This gear is the output shaft of a servo and delivers 2.1 N m to a 25-tooth, 5.9 mm horn with an M3 screw. From its underside, it turns on the outer ring of a 12 x 3 mm bearing at z = 0 to 3 (272 N) and in a 6 mm bearing bore at z = 8.7 to 11.7 (218 N), and must slide out of both by hand; the horn sits between z = 13.5 and 17. A 13-tooth pinion of module 0.4, shifted by +0.35, drives it 42:13 at 11.0 mm from z = 1.2 to 5.6, and above that a wheel of 7.35 mm radius turns on the pinion's axis up to z = 7.9. Stop posts begin 5.2 mm from the axis and at z = 5.8, and a sensor key 1.8 mm high, 4.4 mm long, 4.15 mm over its crush ribs and set 0.35 mm off the axis, enters from below at z = 3.2. At mid travel, with the pinion on +x, the stop points toward -x and the key lies along x, off the axis toward -y; the posts allow 95° each way. We build 20,000 a year.

Spline, stop and key slot would each be a separate cut on a turned blank. Metal injection moulding forms all three at once; only the 42 gear teeth, the thread and the bearing seats are cut afterwards. The wheel is case-hardened 16MnCr5 for 250 N at the teeth.

The lower bearing lies in a recess inside the gear and costs no height. Its seat is 12.005 mm and slides over the ring, which is 12.000 mm at most. The upper journal is drawn at 5.988 mm and held to 5.986 to 5.991 mm. A normal-class bore may be as small as 5.992 mm: a journal of 5.995 mm would be 3 µm tight in it, while the largest of ours has 1 µm to spare. In the largest bore, 6.000 mm, the smallest has 14 µm of play. The neck is 6.8 mm, because the neighbouring wheel comes within 3.65 mm of the axis.

The stop is a lug 2.4 mm wide and 7.6 mm long from the axis. It ends inside the tooth roots, at 7.76 mm, so the hob passes it.

The slot is 4.06 mm wide and squeezes the key's ribs by 0.09 mm. At the spline, a 5.3 mm root round the M3 thread sees about 80 MPa in torsion.

CAD program (build123d, mm):

```python
"""Output gear."""

import math
from collections import namedtuple
from build123d import *

DRAFT = 1.0
PRESSURE_ANGLE = 20
Gear = namedtuple("Gear", "module teeth shift backlash trim", defaults=[0.0])  # trim shortens the tips, in modules
OUTPUT_WHEEL = Gear(0.4, 42, -0.35, 0.025)


def tip_d(gear):
    return round(gear.module * (gear.teeth + 2 + 2 * gear.shift - 2 * gear.trim), 2)


def root_d(gear):
    return gear.module * (gear.teeth - 2.5 + 2 * gear.shift)


END_PLAY = 0.2
Bearing = namedtuple("Bearing", "bore d width")
UPPER_BEARING, LOWER_BEARING = Bearing(6, 10, 3), Bearing(6, 12, 3)  # MR106 and MR126, static ratings 218 and 295 N
JOURNAL_D, LOWER_SEAT_D = UPPER_BEARING.bore - 0.012, LOWER_BEARING.d + 0.005  # the gear slides into the upper bearing, whose bore may be 5.992, and over the lower; the journal is held to 5.986 to 5.991
HUB_D, HUB_H, OUTPUT_FACE, WHEEL_ROOT_R = 13.8, 1.2, 4.1, 0.5
NECK_D, JOURNAL_Z = 6.8, 8.5
SPLINE_TEETH, SPLINE_D, SPLINE_ROOT_D, SPLINE_LAND = 25, 5.9, 5.3, 0.12  # mates with standard 25T servo horns
SPLINE_Z, OUTPUT_H, SPLINE_CHAMFER = 12.3, 17.0, 0.4
HORN_SCREW_D, HORN_PITCH, HORN_THREAD_L, HORN_DRILL_L, HORN_SINK_D = 3.0, 0.5, 5.0, 6.5, 3.4  # M3 horn screw
RECESS_D, RECESS_H = 10.6, 3.2  # clears the lower bearing's inner ring
CORING_D, CORING_Z = 2.8, 8.8  # keeps the shaft's wall even
KEY_W = 3.9
KEY_H = 1.8
KEY_R = 1.2
KEY_CHAMFER = 0.3
KEY_PLAY = 0.16
KEY_Y = -0.35  # key and slot lie off the axis, so they go together one way only
KEY_SLOT_L = 5.4  # the key finds its place along it, and its gate's vestige has room
LUG_R, LUG_W, LUG_TOP = 7.6, 2.4, 8.0  # the stop on the wheel's face, inside the hob's path and under the grinding wheel's
UP = (Align.CENTER, Align.CENTER, Align.MIN)
DOWN = (Align.CENTER, Align.CENTER, Align.MAX)


def level(z):
    return Plane.XY.offset(z)


def slope(degrees):
    return math.tan(math.radians(degrees))


def pegs(places, radius, z0, z1, draft=0.0, mode=Mode.ADD):
    """Round bosses or holes from z0 to z1; with draft they narrow toward z1."""
    far, height = radius - abs(z1 - z0) * slope(draft), abs(z1 - z0)
    with Locations(*[(x, y, min(z0, z1)) for x, y in places]):
        if draft:
            Cone(*((radius, far) if z1 > z0 else (far, radius)), height, align=UP, mode=mode)
        else:
            Cylinder(radius, height, align=UP, mode=mode)


def drilled_hole(x, y, top, thread_d, thread_l, drill_d, drill_l):
    """A blind tapped hole, with the drill's point."""
    pegs([(x, y)], thread_d / 2, top, top - thread_l, mode=Mode.SUBTRACT)
    pegs([(x, y)], drill_d / 2, top, top - drill_l, mode=Mode.SUBTRACT)
    with Locations((x, y, top - drill_l)):
        Cone(0, drill_d / 2, drill_d / 2 / slope(59), align=DOWN, mode=Mode.SUBTRACT)


def teeth(gear, z=0.0, tip=None, root=None):
    """Involute outline with a tooth on +x."""
    pitch_r, pressure = gear.module * gear.teeth / 2, math.radians(PRESSURE_ANGLE)
    base_r, tip_r, root_r = pitch_r * math.cos(pressure), (tip or tip_d(gear)) / 2, (root or root_d(gear)) / 2
    thickness = gear.module * (math.pi / 2 + 2 * gear.shift * math.tan(pressure)) - gear.backlash

    def half_angle(r):
        roll = math.acos(min(base_r / r, 1))
        return thickness / (2 * pitch_r) + math.tan(pressure) - pressure - math.tan(roll) + roll

    def at(r, angle):
        return r * math.cos(angle), r * math.sin(angle)

    foot_r, step = max(base_r, root_r), 2 * math.pi / gear.teeth
    radii = [foot_r + (tip_r - foot_r) * share for share in (0, 0.1, 0.35, 0.65, 1)]
    with BuildSketch(level(z)) as outline:
        with BuildLine():
            for middle in (k * step for k in range(gear.teeth)):
                for side in (-1, 1):
                    Spline(*[at(r, middle + side * half_angle(r)) for r in radii])
                    if root_r < foot_r:
                        Line(*[at(r, middle + side * half_angle(r)) for r in (root_r, foot_r)])
                land, foot = half_angle(tip_r), half_angle(root_r)
                ThreePointArc(*[at(tip_r, middle + a) for a in (-land, 0, land)])
                ThreePointArc(*[at(root_r, middle + a) for a in (foot, step / 2, step - foot)])
        make_face()
    return outline.sketch


def output_section(stock=0.0):
    """Half section of the output gear; stock is left on the two bearing seats, tapered for draft."""
    teeth_top, tip_r, spline_r = HUB_H + OUTPUT_FACE, tip_d(OUTPUT_WHEEL) / 2, SPLINE_D / 2
    journal_r, seat_r = JOURNAL_D / 2, LOWER_SEAT_D / 2
    with BuildSketch(Plane.XZ) as section:
        with BuildLine():
            Polyline((HUB_D / 2, 0), (HUB_D / 2, HUB_H), (tip_r, HUB_H), (tip_r, teeth_top), (NECK_D / 2, teeth_top), (NECK_D / 2, JOURNAL_Z),
                     (journal_r + stock, JOURNAL_Z), (journal_r + 0.7 * stock, SPLINE_Z - 0.4), (spline_r, SPLINE_Z),
                     (spline_r, OUTPUT_H - SPLINE_CHAMFER), (spline_r - SPLINE_CHAMFER, OUTPUT_H), (HORN_SINK_D / 2, OUTPUT_H),
                     (0, OUTPUT_H - HORN_SINK_D / 2), (0, RECESS_H), (RECESS_D / 2, RECESS_H), (RECESS_D / 2, LOWER_BEARING.width),
                     (seat_r - stock, LOWER_BEARING.width), (seat_r - 0.7 * stock, 0.3), (seat_r + 0.2, 0), close=True)
        make_face()
        fillet([v for v in section.vertices() if v.X < tip_r - 1 and min(abs(v.Y - HUB_H), abs(v.Y - teeth_top)) < 0.01], WHEEL_ROOT_R)
    return section.sketch


def spline_corners():
    """The serrations, with a flat at each tip and root."""
    step, corners = 360 / SPLINE_TEETH, []
    land = math.degrees(SPLINE_LAND / SPLINE_D)
    for k in range(SPLINE_TEETH):
        for diameter, angle in ((SPLINE_D, -land), (SPLINE_D, land), (SPLINE_ROOT_D, step / 2 - land), (SPLINE_ROOT_D, step / 2 + land)):
            corners.append(Vector(diameter / 2, 0).rotate(Axis.Z, k * step + angle))
    return corners


def output_blank(stock=0.0):
    """The output gear as it is moulded: spline, stop lug and key slot, but no teeth yet."""
    section = output_section(stock)
    with BuildPart() as blank:
        revolve(section)
        with BuildSketch(level(HUB_H + OUTPUT_FACE)):
            Rectangle(LUG_R, LUG_W, align=(Align.MAX, Align.CENTER))
        extrude(amount=LUG_TOP - HUB_H - OUTPUT_FACE)
        with BuildSketch(level(SPLINE_Z)):
            Circle(SPLINE_D)
            Polygon(*spline_corners(), align=None, mode=Mode.SUBTRACT)
        extrude(amount=OUTPUT_H - SPLINE_Z, mode=Mode.SUBTRACT)
        with BuildSketch(level(RECESS_H)):
            with Locations((0, KEY_Y)):
                RectangleRounded(KEY_SLOT_L, KEY_W + KEY_PLAY, KEY_R + KEY_PLAY)
        extrude(amount=KEY_H + END_PLAY, mode=Mode.SUBTRACT)
        chamfer([e for e in blank.edges(Select.LAST) if abs(e.center().Z - RECESS_H) < 0.01], KEY_CHAMFER)
        pegs([(0, 0)], CORING_D / 2, RECESS_H + KEY_H, CORING_Z, DRAFT, mode=Mode.SUBTRACT)
    return blank.part


blank, wheel = output_blank(), teeth(OUTPUT_WHEEL, tip=tip_d(OUTPUT_WHEEL) + 0.02)
with BuildPart() as gear:
    add(blank)
    with BuildSketch(level(HUB_H)):
        Circle(tip_d(OUTPUT_WHEEL))
        add(wheel, mode=Mode.SUBTRACT)
    extrude(amount=OUTPUT_FACE, mode=Mode.SUBTRACT)
    drilled_hole(0, 0, OUTPUT_H, HORN_SCREW_D, HORN_THREAD_L, HORN_SCREW_D - HORN_PITCH, HORN_DRILL_L)

result = gear.part
```
